Three fingers of a robot hand hang on brackets, one above the other, between two decks. This part holds the brackets. Three are needed a year.

Heights count from the lower deck's top face, sideways from the row's centre line.
- The upper deck's underside is at 53.5 mm. Its front edge lies in the plane of the bracket backs, so the top bracket passes in front of it.
- Bracket backs are 16 mm wide and lie in one plane, from -0.9 to 8.9 mm, and again 23 and 46 mm higher. Behind the lowest, the deck has a recess 11 mm wide and 1.6 mm deep.
- Each bracket has M2 threads at ±3.5 mm, 2.1 mm above its lower edge, and oversize dowels of 2.02 mm on the centre line at 2.1 and 6.5 mm.
- Two tendon strands pass each bracket at ±5.5 mm, 6.1 mm above its lower edge; their 1.6 mm end balls must pass too. A tendon pulls its bracket backward with up to 45 N.
- Both decks offer M2 screws at ±8 mm. Dowels of 2.02 mm stand at ±12 mm below and ±2.9 mm above, all 2 mm behind the bracket plane.
- Behind that plane 7.7 mm are free, screw heads included.

The bar must set three brackets in line and let six strands through, so it is one flat plate, milled from 7075-T6 with all its windows.

It is 4 mm thick, which leaves room for cap screw heads behind. With all three tendons at 45 N the moment beside the upper window is about 0.67 N m. The net section there is 8 × 4 mm, so the stress is about 31 MPa.

The lowest bracket reaches below the deck's surface. A tenon 8.7 mm wide and 1.5 mm deep follows it into the recess and backs its lower edge. The foot widens to 28 mm to take the outer dowels, while the rest is 21 mm wide.

Each strand has a window of 2.2 × 2.8 mm, which a 1.6 mm ball passes. Brackets are located by 2.03 mm dowel holes and held through 2.2 mm clearance holes, so the screws don't decide the position. Both ends are tapped M2. Two windows of 13 × 12 mm lie between the brackets.

The model, in CadQuery:

```python
"""Knuckle bar. Dowelled to both decks; its tenon backs the lower edge of the lowest bracket, the little finger's.
The lower deck's top face is at z = 10, and the bracket backs are at x = -15; y counts sideways from the row's centre line."""

import cadquery as cq

PLAY = 0.1  # between the tenon's fillet and each side of the recess
CORNER = 2.1  # inside corners, for a 4 mm cutter
SMALL_CORNER = 1.05  # inside corners, for a 2 mm cutter
SMALL_SLIP = 2.03
PITCH = {1.6: 0.35, 2: 0.4, 2.5: 0.45, 3: 0.5, 4: 0.7}
CLEAR = {1.6: 1.8, 2: 2.2, 3: 3.4, 4: 4.5}
FINGER_PITCH, LITTLE_Z = 23, 7
GROUP = {"little": LITTLE_Z, "ring": LITTLE_Z + FINGER_PITCH, "middle": LITTLE_Z + 2 * FINGER_PITCH}
BRACKET_BACK = -15
BRACKET_SCREW_Y, BRACKET_SCREW_Z = 3.5, 4.2
BRACKET_DOWELS = (BRACKET_SCREW_Z, 8.6)
ROPE_Z, WINDOW_Y, WINDOW_W, WINDOW_H = 8.2, 5.5, 2.2, 2.8  # a way for each strand
DECK_T, LOWER_DECK_Z, UPPER_DECK_Z = 3, 7, 63.5
ROOM_Z = LOWER_DECK_Z + DECK_T
BAR_T, BAR_W, TENON_H, TENON_SLOT, BAR_FOOT_W, BAR_FOOT_H = 4, 21, 1.5, 11, 28, 3
BAR_SCREWS, BAR_DOWELS, FOOT_DOWELS = ([(BRACKET_BACK - BAR_T / 2, side * v) for side in (-1, 1)] for v in (8, 2.9, 12))
DOWEL_HOLE = 4

ENDWISE = cq.Workplane("YZ", origin=(BRACKET_BACK, 0, 0))  # sketches in y, z; depths count along x
TOP = cq.Workplane("XY", origin=(0, 0, UPPER_DECK_Z))
BOTTOM = cq.Workplane(cq.Plane(origin=(0, 0, ROOM_Z), xDir=(1, 0, 0), normal=(0, 0, -1)))


def rounded_rect(width, height, r):
    return cq.Sketch().rect(width, height).vertices().fillet(r)


half, foot, tenon, ankle = BAR_W / 2, BAR_FOOT_W / 2, TENON_SLOT / 2 - SMALL_CORNER - PLAY, ROOM_Z + BAR_FOOT_H
side = [(tenon, ROOM_Z - TENON_H), (tenon, ROOM_Z), (foot, ROOM_Z), (foot, ankle), (half, ankle), (half, UPPER_DECK_Z)]
part = (
    ENDWISE.polyline(side + [(-y, z) for y, z in side[::-1]]).close().extrude(-BAR_T)
    .edges("|X")
    .edges(cq.selectors.BoxSelector(
        (BRACKET_BACK - BAR_T, -half - 0.5, ROOM_Z - 0.5),
        (BRACKET_BACK, half + 0.5, ankle + 0.5),
    ))
    .fillet(SMALL_CORNER)
)

# bracket screws, dowels and rope windows
part = (
    part.copyWorkplane(ENDWISE)
    .pushPoints([(s * BRACKET_SCREW_Y, z + BRACKET_SCREW_Z) for z in GROUP.values() for s in (-1, 1)])
    .hole(CLEAR[2])
    .copyWorkplane(ENDWISE)
    .pushPoints([(0, z + dowel_z) for z in GROUP.values() for dowel_z in BRACKET_DOWELS])
    .cskHole(SMALL_SLIP, SMALL_SLIP + 2 * 0.2, 90)
    .copyWorkplane(ENDWISE)
    .pushPoints([(s * WINDOW_Y, z + ROPE_Z) for z in GROUP.values() for s in (-1, 1)])
    .placeSketch(rounded_rect(WINDOW_W, WINDOW_H, SMALL_CORNER))
    .cutBlind(-BAR_T)
)

# openings between the brackets
part = (
    part.copyWorkplane(ENDWISE)
    .pushPoints([(0, GROUP[finger] + (12 + FINGER_PITCH + 1) / 2) for finger in ("little", "ring")])
    .placeSketch(rounded_rect(13, FINGER_PITCH + 1 - 12, CORNER))
    .cutBlind(-BAR_T)
)

# tapped holes, each with its pilot below the thread
for deck in (BOTTOM, TOP):
    part = (
        part.copyWorkplane(deck)
        .pushPoints(BAR_SCREWS)
        .cboreHole(2 - PITCH[2], 2, 5.6, 5.6 + 2 * PITCH[2])
    )

# deck dowels
part = part.copyWorkplane(TOP).pushPoints(BAR_DOWELS).hole(SMALL_SLIP, DOWEL_HOLE)
part = part.copyWorkplane(BOTTOM).pushPoints(FOOT_DOWELS).hole(SMALL_SLIP, DOWEL_HOLE)

result = part
```
